Behind the reclining back of a therapy chair, a pair of links on each side joins the top of a support stay to the back rail. The two M8 bolts are 209 mm apart. Rail and stay are both 30 mm wide, and a 1 mm nylon washer, 20 mm across, lies between each tube and the link beside it. As the back is reclined, the links turn by up to 23° on their bolts. A 450 N push on the backrest presses each link endwise with 140 N, or 280 N if the sitter leans on one side only. The links are in reach of hands. Total need is 8,000 a year.

A link pressed only along its length can be a flat strip, so this one is laser-cut from 2 mm S235, deburred and powder-coated.

Buckling sideways is what could go wrong. For a strip 28 mm wide, 2 mm thick and 209 mm between bolts, the limit is π² × 210,000 × 18.7 / 209² = 890 N. The one-sided load of 280 N leaves a factor of three, so no flange or bend is needed.

The 28 mm width also covers the 20 mm washers completely, and the ends are full half rounds, so no corner swings out as the back moves.

The holes are 8.3 mm: an M8 bolt turns freely in them after coating, with little rattle. With no bends and no handed features, the same piece fits all four places.

The part in CadQuery (millimetres):

```python
"""Back link."""

from math import cos, dist, radians, sin
import cadquery as cq


def along(point, lean, up, rear=0):
    """The side-view point that lies up along, and behind, a leaning line through point."""
    a = radians(lean)
    return point[0] - up * sin(a) + rear * cos(a), point[1] + up * cos(a) + rear * sin(a)


SHEET_T = 2
PIN_HOLE = 8.3  # for pins of 8, with room for the powder coat
FRAME_TOP = 505
BEAM_W = 40
FOLD = (714, 366)
STUB_LEAN = 40
STUB_UP = (FRAME_TOP - BEAM_W - FOLD[1]) / cos(radians(STUB_LEAN))
CROSS_Y = along(FOLD, STUB_LEAN, STUB_UP)[0]
BACK_PIVOT = (547, 532)
BACK_LEAN = -2
BACK_LINK_AT = 553
STAY_PIVOT, STAY_LEAN, STAY_LINK_AT = (CROSS_Y, 530), -5, 371
BACK_TOP, STAY_TOP = along(BACK_PIVOT, BACK_LEAN, BACK_LINK_AT), along(STAY_PIVOT, STAY_LEAN, STAY_LINK_AT)
LINK_W = 28

length = dist(STAY_TOP, BACK_TOP)
link = (
    cq.Workplane("XY")
    .pushPoints([(length / 2, 0)])
    .slot2D(length + LINK_W, LINK_W)
    .pushPoints([(0, 0), (length, 0)])
    .circle(PIN_HOLE / 2)
    .extrude(SHEET_T)
)

result = link
```
